The fixed half of a drone's left tail surface, ahead of and around a hinged rudder. Frame: x along the panel from the fuselage's axis, y aft from the root's leading edge.
- Root: meets a stub at x 26, with a symmetric section 118 mm long and 13 % thick.
- Area with rudder: at least 0.032 m²; x 450 at most.
- Rudder: x 30 to 345, hinge line at y 82, its nose 1.4 mm ahead of that. Hinge pegs of 3 mm at x 48 and 290 reach 12 mm forward.
- Carbon rods from the fuselage: 6 mm at y 20, to x 220; 4 mm at y 68, to x 38.
- Servo: 30 × 30 × 10 mm, fitted from below, its arm's pivot at (95, 51), screws at (58, 43) and (95, 34). Its 10 × 5 mm socket and its lead come from the root at y 53. A flush cover of 59.4 × 35.4 mm closes its pocket, x 41 to 101 and y 26 to 62, and is held by the same two screws.
- Air load: 14 N.
- 100 a year.

Pocket, rod seats, lead way and outer shape all have to fit in a section about 15 mm thick. Printed in PA12 powder they come as one piece without a tool.

The panel runs out to x 396 with a rounded tip, for 0.036 m² with the rudder. The 14 N acts about 164 mm from the root. That is 2.3 N m, which the 6 mm rod takes at 108 MPa. The nose stays solid round that rod.

Outboard of the servo I hollow the panel into four bays with 1 mm skins and 1.5 mm webs between them. A 5 mm tunnel joins the bays to the servo's pocket, so loose powder can get out.

The rudder's opening starts at y 79.8, 0.8 mm ahead of its nose, with 1.5 mm free at each end. Rod and hinge holes are 0.3 mm over size for glue. The pocket is open below and has two bosses for the servo's screws.

The model, in CadQuery:

```python
"""Left tail panel."""

import math
import cadquery as cq

SEAT = 0.3  # play of a bonded seat in a printed or laser-cut piece
THICKNESS, TAIL_EDGE = 0.13, 0.6  # four-digit section, half the trailing edge
SURFACE_GAP = 1.5
COVE = 2.2
HINGE_D = 3
HINGE_REACH = 12
SERVO_CASE = (-33.5, -3.5, -23, 7, 5)  # x, y and half thickness about the arm's pivot
SERVO_LUGS = ((-37, -8), (0, -17))
LUG_T = 1.5
SERVO_BAY = (-54, 6, -25, 11)
SERVO_SOCKET, SERVO_LEAD_Y = (10, 5, 14), 2  # width, height and length of the socket in the bay's wall
TAIL = ((26, 0, 118), (120, 1, 115), (220, 7, 113), (300, 21, 112), (355, 43, 112), (385, 68, 112), (396, 92, 108))
TAIL_ROOT, RUDDER_Y, RUDDER_X, RUDDER_HINGES, RUDDER_SERVO = TAIL[0][0], 82, (30, 345), (48, 290), (95, 51)
TAIL_ROD, TAIL_PIN = (20, 6, 10, 220), (68, 4, 14, 38)  # y, diameter, from, to; each rod starts inside the fuselage


def slab(x0, x1, y0, y1, z0, z1):
    """A block between two corners."""
    return cq.Workplane(origin=(x0, y0, z0)).box(x1 - x0, y1 - y0, z1 - z0, centered=False)


def span_rod(d, x0, x1, y):
    """A round rod along the span."""
    return cq.Workplane("YZ", origin=(x0, y, 0)).circle(d / 2).extrude(x1 - x0)


def solve(f, value, low, high):
    """Where the rising function f reaches value."""
    for _ in range(22):
        mid = (low + high) / 2
        low, high = (mid, high) if f(mid) < value else (low, mid)
    return (low + high) / 2


def fairing_curve(rows):
    """Steps and slopes of a smooth curve through rows that never overshoots them."""
    steps = [math.hypot(b[0] - a[0], max(abs(v - u) for u, v in zip(a[1:], b[1:]))) for a, b in zip(rows, rows[1:])]
    rates = [[(v - u) / h for u, v in zip(a, b)] for a, b, h in zip(rows, rows[1:], steps)]
    inner = [[2 * p * q / (p + q) if p * q > 0 else 0 for p, q in zip(a, b)] for a, b in zip(rates, rates[1:])]
    return steps, [rates[0], *inner, rates[-1]]


TAIL_STEPS, TAIL_SLOPES = fairing_curve(TAIL)


def along(s):
    """The row of the tail's plan that lies s along that curve."""
    k = 0
    while k < len(TAIL_STEPS) - 1 and s > TAIL_STEPS[k]:
        s, k = s - TAIL_STEPS[k], k + 1
    t, h = s / TAIL_STEPS[k], TAIL_STEPS[k]
    a, b, c, d = (1 + 2 * t) * (1 - t) ** 2, t * (1 - t) ** 2 * h, t * t * (3 - 2 * t), t * t * (t - 1) * h
    return [
        a * u + b * p + c * v + d * q
        for u, v, p, q in zip(TAIL[k], TAIL[k + 1], TAIL_SLOPES[k], TAIL_SLOPES[k + 1])
    ]


def run_to(x):
    return solve(lambda s: along(s)[0], x, 0, sum(TAIL_STEPS))


def chord_at(x):
    return TAIL[0][1:] if x <= TAIL_ROOT else along(run_to(x))[1:]


def foil_side(x, side, inset=0.0, start=None, end=None):
    """The upper (1) or lower (-1) line of the section at x, as y, z from start to end."""
    le, te = chord_at(x)

    def on(s):
        half = 5 * THICKNESS * (0.2969 * math.sqrt(s) - 0.126 * s - 0.3516 * s ** 2 + 0.2843 * s ** 3 - 0.1036 * s ** 4)
        return le + (te - le) * s, (te - le) * half + TAIL_EDGE * s

    def moved(s):
        if s == 0:
            return le + inset, 0
        (y, z), (y2, z2) = on(s), on(s * 1.0001)
        length = math.hypot(y2 - y, z2 - z)
        return y + inset * (z2 - z) / length, side * (z - inset * (y2 - y) / length)

    last = te if end is None else end
    s0 = 0 if start is None else solve(lambda s: moved(s)[0], start, 0.01, 1)
    s1 = solve(lambda s: moved(s)[0], last, 0.01, 1.05)
    steps = [1 - math.cos(math.pi * k / 36) for k in range(19)] if start is None else [k / 6 for k in range(7)]
    points = [moved(s0 + (s1 - s0) * f) for f in steps]
    if start is not None:
        points[0] = (start, points[0][1])
    return [*points[:-1], (last, points[-1][1])]


def curve(x, points):
    return cq.Edge.makeSpline([cq.Vector(x, y, z) for y, z in points], parameters=list(range(len(points))))


def closed(*edges):
    """A wire of these curves, each joined to the next by a line."""
    joined = []
    for a, b in zip(edges, [*edges[1:], edges[0]]):
        joined += [a, cq.Edge.makeLine(a.endPoint(), b.startPoint())]
    return cq.Wire.assembleEdges(joined)


def foil(x, inset=0.0, start=None, end=None):
    """The outline of the section at x."""
    upper, lower = (foil_side(x, side, inset, start, end) for side in (1, -1))
    if start is None:
        return closed(curve(x, upper[::-1] + lower[1:]))
    return closed(curve(x, upper[::-1]), curve(x, lower))


def stations(x0, x1, step=45):
    s0, s1 = run_to(x0), run_to(x1)
    count = max(round((s1 - s0) / step), 2)
    return [x0, *(along(s0 + (s1 - s0) * k / count)[0] for k in range(1, count)), x1]


def panel(x0, x1, inset=0.0, start=None, end=None, step=45):
    """The solid inside a tail panel from x0 to x1."""
    sections = [foil(x, inset, start, end) for x in stations(x0, x1, step)]
    return cq.Workplane(obj=cq.Solid.makeLoft(sections))


def servo_bay(at, top):
    """The opening under a surface's servo."""
    x0, x1, y0, y1 = SERVO_BAY
    return slab(at[0] + x0, at[0] + x1, at[1] + y0, at[1] + y1, top - 30, top).edges("|Z").fillet(3.5)


def servo_seat(body, at, z):
    """The body with the pocket and screw bosses for a surface's servo."""
    spots = [(at[0] + x, at[1] + y) for x, y in SERVO_LUGS]
    bosses = (
        cq.Workplane(origin=(0, 0, z + LUG_T / 2))
        .pushPoints(spots)
        .circle(6.4 / 2)
        .extrude(SERVO_CASE[4] + 0.5 - LUG_T / 2)
    )
    screws = cq.Workplane(origin=(0, 0, z)).pushPoints(spots).circle(1.7 / 2).extrude(6)
    return body.cut(servo_bay(at, z + SERVO_CASE[4] + 0.1)).union(bosses).cut(screws)


TAIL_LEAD_Y = RUDDER_SERVO[1] + SERVO_LEAD_Y


def make_left_tail_panel():
    fin = panel(TAIL_ROOT, TAIL[-1][0], step=12)
    fin = fin.cut(slab(RUDDER_X[0] - SURFACE_GAP, RUDDER_X[1] + SURFACE_GAP, RUDDER_Y - COVE, 130, -20, 20))
    for x0, x1, y0, y1 in ((103, 183, 25, 77), (184.5, 262, 25, 77), (263.5, 310, 29, 68), (311.5, 345, 44, 76)):
        fin = fin.cut(panel(x0, x1, 1, y0, y1))
    fin = servo_seat(fin, RUDDER_SERVO, 0)

    # the way that takes the servo's socket and lets a plug through
    way = (
        cq.Workplane("YZ", origin=(TAIL_ROOT, TAIL_LEAD_Y, 0))
        .rect(SERVO_SOCKET[0] + SEAT, SERVO_SOCKET[1] + SEAT)
        .extrude(RUDDER_SERVO[0] + SERVO_BAY[0] + 1 - TAIL_ROOT)
    )
    fin = fin.cut(way)
    fin = fin.cut(span_rod(5, RUDDER_SERVO[0], 320, TAIL_LEAD_Y))  # the powder's way out
    for y, d, _, end in (TAIL_ROD, TAIL_PIN):
        fin = fin.cut(span_rod(d + SEAT, TAIL_ROOT, end + 0.5, y))
    hinges = (
        cq.Workplane("XZ", origin=(0, RUDDER_Y, 0))
        .pushPoints([(x, 0) for x in RUDDER_HINGES])
        .circle((HINGE_D + SEAT) / 2)
        .extrude(HINGE_REACH + 0.5)
    )
    return fin.cut(hinges)


result = make_left_tail_panel()
```
